- Closes one side of a robot's upper arm, between a servo and the foot that carries the elbow.
- Datum: the servo's horn face on the arm's axis; distances run down the arm.
- Servo: 54 mm square, with M3 threads in its flank at ±18 mm from the midline, 10 and 34 mm down.
- Foot: flush with the servo's flank, M3 threads at ±8 mm, 118 mm down.
- Two neighbouring plates, each 3 mm thick, cover the front and back from 6 to 133 mm down. This plate should cover their edges.
- A shell is clamped flat onto the outside from 28.5 to 122.5 mm down. Nothing may stand proud there.
- Bending: 35 N m at the peak of the elbow's drive, shared by all four plates. The elbow's axis is square to this plate.
- Need: 20 a year, for indoor use.

The plate turns two separate face plates into a closed box and gives the shell a flat to grip. It is 60 mm wide, so it covers the 54 mm servo and both 3 mm edges, and 127 mm long, like its neighbours.

Flush screws decide the thickness. An M3 countersunk head is 1.86 mm high, so 2.5 mm of 6061 holds it and leaves metal below the cone.

Four screws are enough. The elbow bends this plate in its own plane. If the two side plates took all 35 N m, each would carry 17.5 N m, and the foot's two screws, 16 mm apart, 17.5 / 0.016 = 1,090 N each. An M3 screw of class 8.8 shears at about 5.03 × 0.6 × 800 = 2,400 N. The same 35 N m sideways would put 35 / 0.0565 = 620 N on each plate, or about 310 N a screw at either end. I use the servo's threads at 34 mm.

The outline is a plain rectangle, cut by laser; the holes are drilled and countersunk in a jig, so that they match the threads on both neighbours.

The part in CadQuery (millimetres):

```python
"""Core side plate.

y = 0 is the servo's horn face, and -y runs down the arm.
z = 0 is the plate's inner face, 27 mm from the arm's axis; +z points outward.
"""

import cadquery as cq

BOTH = (-1, 1)

M3 = dict(d=3, clear=3.4)
SINK = 2.24  # ISO 10642 head, in diameters
SERVO_100 = 108
LARGE = dict(side=54, row=18, first=10)
HOLE_PITCH = 12


def hole_depths(size, length):
    """How far behind the horn's face the case has its pairs of holes."""
    first = size["first"]
    return [first, *range(first + 2 * HOLE_PITCH, length - 2, HOLE_PITCH)][:9 if length > SERVO_100 else 7]


CORE_TOP, CORE_END, FACE_PLATE, SIDE_PLATE = 6, 133, 3, 2.5
CORE_DEEP = LARGE["side"] + 2 * FACE_PLATE
FOOT_SCREWS = (118, 129)
FOOT_SIDE_SCREW = 8
SIDE_HOLES = [(i * x, -z) for x, z in ((LARGE["row"], hole_depths(LARGE, SERVO_100)[1]), (FOOT_SIDE_SCREW, FOOT_SCREWS[0])) for i in BOTH]

result = (
    cq.Workplane("XY")
    .center(0, -(CORE_TOP + CORE_END) / 2)
    .box(CORE_DEEP, CORE_END - CORE_TOP, SIDE_PLATE, centered=(True, True, False))
    .faces(">Z")
    .workplane(origin=(0, 0, SIDE_PLATE))
    .pushPoints(SIDE_HOLES)
    .cskHole(M3["clear"], SINK * M3["d"], 90)
)
```
